The aluminium hand of a wafer robot is 4.5 mm thick. An air groove is milled into its underside and needs an airtight closure.

- The groove is 3.2 mm wide and 2.5 mm deep. It runs 34 mm, from the wrist axis to a suction pad.
- On the wrist axis, the air drawn in at the pad leaves downward through a 2.2 mm passage. An O-ring of 3 mm bore and 1.5 mm cord seals upward against this part, from a 6.5 mm recess.
- The wrist's flat face bears on the hand's underside there, so nothing may stand out below.
- The hand may be recessed to suit. Screw holes begin 6.8 mm either side of the groove's centreline.
- Vacuum is -50 kPa. The closure is permanent.
- 60 a year.

A flat strip let into the hand closes the groove and takes no height. I cut it by laser from 1 mm 304. The steel gives the O-ring a smooth, hard face and stays flat at this thickness.

The strip is 9 wide with round ends centred 34 apart, so a milling cutter can follow the same path for its recess. It overlaps the groove by 2.9 on each side for glue. It also covers the O-ring's whole 6.5 recess, so the ring never crosses a joint. The nearest screw holes remain 2.3 away.

One 2.4 hole on the wrist axis lets the air out. Its 4.5 mm² roughly matches the passage left above the strip, about 3.2 x 1.5 = 4.8 mm², so neither throttles the other. Vacuum pulls the strip inward, onto its glue.

The model, in build123d:

```python
"""Backplate."""

import math
from build123d import *

PAD_X = 34
BACKPLATE_W = 9
BACKPLATE_T = 1
Z = (0, 0, 1)


def up(z):
    return Pos(0, 0, z)


LOW = (Align.CENTER, Align.CENTER, Align.MIN)
ADD, CUT = Mode.ADD, Mode.SUBTRACT


def slot(a, b, width):
    return band([(*a, width / 2), (*b, width / 2)])


def wraps(wheels):
    """For a band that runs anticlockwise round wheels (x, y, r; r < 0 presses on its back): its headings into and out of each."""
    out = [math.atan2(b[1] - a[1], b[0] - a[0]) - math.asin((b[2] - a[2]) / math.dist(a[:2], b[:2])) for a, b in zip(wheels, wheels[1:] + wheels[:1])]
    return [(a, a + math.copysign((b - a) * math.copysign(1, w[2]) % math.tau, w[2])) for a, b, w in zip(out[-1:] + out, out, wheels)]


def rim(wheel, heading, beyond=0):
    return wheel[0] + (wheel[2] + beyond) * math.sin(heading), wheel[1] - (wheel[2] + beyond) * math.cos(heading)


def band(wheels, beyond=0):
    """The face inside a band round the wheels: arcs and their tangents."""
    arcs = [[rim(w, h, beyond) for h in (a, (a + b) / 2, b)] for w, (a, b) in zip(wheels, wraps(wheels))]
    edges = [e for arc, after in zip(arcs, arcs[1:] + arcs[:1]) for e in (Edge.make_three_point_arc(*arc), Edge.make_line(arc[2], after[0]))]
    return Face(Wire(edges))


def prism(sketch, z0, z1, mode=ADD):
    extrude(up(z0) * sketch, amount=z1 - z0, dir=Z, mode=mode)


def rounds(d, z0, z1, points=((0, 0),), mode=ADD):
    with Locations(*[(x, y, z0) for x, y in points]):
        Cylinder(d / 2, z1 - z0, align=LOW, mode=mode)


PORT_D = 2.4

with BuildPart() as plate:
    prism(slot((0, 0), (PAD_X, 0), BACKPLATE_W), 0, BACKPLATE_T)
    rounds(PORT_D, 0, BACKPLATE_T, mode=CUT)

result = plate.part
```
